The pipetting head hangs from the upright front leg of a carriage bent from 3 mm steel, 58 mm wide. If the bridge's drive stalls with a nozzle lowered, 63 N act 480 mm below the bend: 30 N m that try to open it. Design a brace for the inside of that bend. Each carriage has two, 3,000 a year.

Measured from the inner corner, the leg stands 32 mm high and the floor runs back 40 mm. The bend's inner radius is 2 mm. The head's lower screws grip the leg 13 mm up.

Each brace stands beside the centre line, between a cable hole whose edge is 4 mm out and screw heads that begin 9.1 mm out. The carriage is welded, then coated as a whole.

Alone, the 3 mm bend has a section modulus of 58 x 9 / 6 = 87 mm³, and 30 N m would put 345 MPa on it. It would fold. A brace on edge adds depth where the sheet has none.

I cut a triangle from 3 mm steel, 33 mm along the floor and 28 mm up the leg, so it stays inside both. At the lower screws, 13 mm up, it is still 21 mm deep. Two of them give 2 x 3 x 21² / 6 = 441 mm³, so 68 MPa even if the sheet carried nothing.

At 3 mm it fits the 5.1 mm gap between cable hole and screw heads. Being the carriage's own thickness, it also welds evenly.

The inner corner is cut off by 3 x 3 mm to clear the bend's radius, and both tips end in 3 mm blunt edges that do not burn away in welding. DC01 is enough; the piece is laser-cut and needs no bending.

The model, in CadQuery:

```python
"""Carriage rib. Two of them set the carriage's front bend square, and brace it against a push on the head."""

import cadquery as cq

PLATE = 3
CARRIAGE_RIB = (33, 28)

length, height = CARRIAGE_RIB
brace = (
    cq.Workplane("XY")
    .polyline([(0, PLATE), (0, height), (-PLATE, height), (-length, PLATE), (-length, 0), (-PLATE, 0)])
    .close()
    .extrude(PLATE / 2, both=True)
)

result = brace
```
